Operators work a palletizing robot from one wall of its cabinet, which also lets the cooling air through. Design that wall. Positions are from the middle of the opening, seen from outside.

- Opening in the tube frame: 483.8 × 305.9 mm, its middle 283 mm above the floor.
- Four switches with 22 mm necks and a 3 mm anti-turn lug: isolator (plate 80 mm square), emergency stop (60 mm legend), start and halt (29.5 mm bezels).
- Two snap-in vents, 150 mm square outside, each for a 125 mm square cut-out, with a fan behind.
- The exhaust must face a 120 mm square heat sink centred at (112, −10). The intake must blow toward drives that fill x = −266 to −106.
- Spare fixing for a flanged socket: four 3.5 mm holes on a 29 mm square, shut with rubber plugs until one is fitted.
- Dusty hall; 300 a year.

Everything here is a hole in a flat wall, so I laser-cut one sheet of DC01, 1.9 mm thick, to fill the opening. It is welded in and powder coated. At the opening's full size it would have no play, and a frame that comes out a little tight wouldn't take it. So I cut it 0.5 mm smaller on each side, to 482.8 × 304.9 mm, and have the seam sealed before coating.

The heat sink fixes the exhaust at (112, −10). I mirror the intake to (−112, −10), where about half its air meets the drives and the rest sweeps past their fronts. That leaves 74 mm between the vent frames.

The switches go in a row 108 mm above the middle. The isolator's 80 mm plate then clears the vent below it by 3 mm and the panel's top edge by 4.5 mm. The emergency stop takes the centre, where a hand finds it first. The isolator stands at −177, start at 70 and halt at 136.

The row is too low, though: 283 + 108 = 391 mm above the floor, 209 mm short of the 600 mm that IEC 60204-1 asks for hand controls and isolators, and an operator must stoop to the emergency stop. No place on this wall cures that, for the opening ends at 436 mm. The lead engineer must choose before the sheet is cut. I'd move the four switches to a control box 0.6 to 1.7 m above the floor, outside the arm's reach, and leave their holes out here. A 210 mm plinth under the pedestal would bring the row to 601 mm, but it lifts the arm as much and leaves the switches within its reach. Until that is settled, the model keeps the four holes that the brief asks for.

Each switch hole is 22.3 mm with a 3.2 mm wide notch at the top. The lug sits in it, so twisting a knob can't turn the switch and strain its wires. The spare socket holes fit below the exhaust, around (142, −113).

The model, in OpenSCAD:

```openscad
// Control panel.

$fn = 96;

PEDESTAL_H = 490;
SIDE = 560;
TUBE = 38.1;
PLATE_T = 15.88;
RAIL_LOW = 92;
SPAN = SIDE - 2 * TUBE;
SILL = RAIL_LOW + TUBE;
LINTEL = PEDESTAL_H - PLATE_T - TUBE;
BAY_H = LINTEL - SILL;
SHEET = 1.9;
BUTTON_UP = 108;  // above the middle of the panel
ISOLATOR_X = -177;
STOP_X = 0;
START_X = 70;
HALT_X = 136;
PANEL_HOLE = 22.3;
PANEL_KEY = [3.2, 1.8];
VENT_CUT = 125;
VENT_R = 1;
VENTS = [[-112, -10], [112, -10]];
// spare fixing for a flanged socket
PENDANT_AT = [142, -113];
PENDANT_PITCH = 29;
PENDANT_HOLE = 3.5;

CORNERS = [[-1, -1], [1, -1], [1, 1], [-1, 1]];
gap = 0.5;  // play on each side, so that the sheet enters a welded frame

module keyed_hole(d) {
    circle(d = d);
    translate([-PANEL_KEY[0] / 2, 0])
        square([PANEL_KEY[0], d / 2 + PANEL_KEY[1]]);
}

module vent() {
    offset(r = VENT_R)
        square(VENT_CUT - 2 * VENT_R, center = true);
}

linear_extrude(height = SHEET)
    difference() {
        square([SPAN - 2 * gap, BAY_H - 2 * gap], center = true);

        for (c = CORNERS)
            translate(PENDANT_AT + c * PENDANT_PITCH / 2)
                circle(d = PENDANT_HOLE);

        for (x = [ISOLATOR_X, STOP_X, START_X, HALT_X])
            translate([x, BUTTON_UP])
                keyed_hole(PANEL_HOLE);

        for (at = VENTS)
            translate(at)
                vent();
    }
```
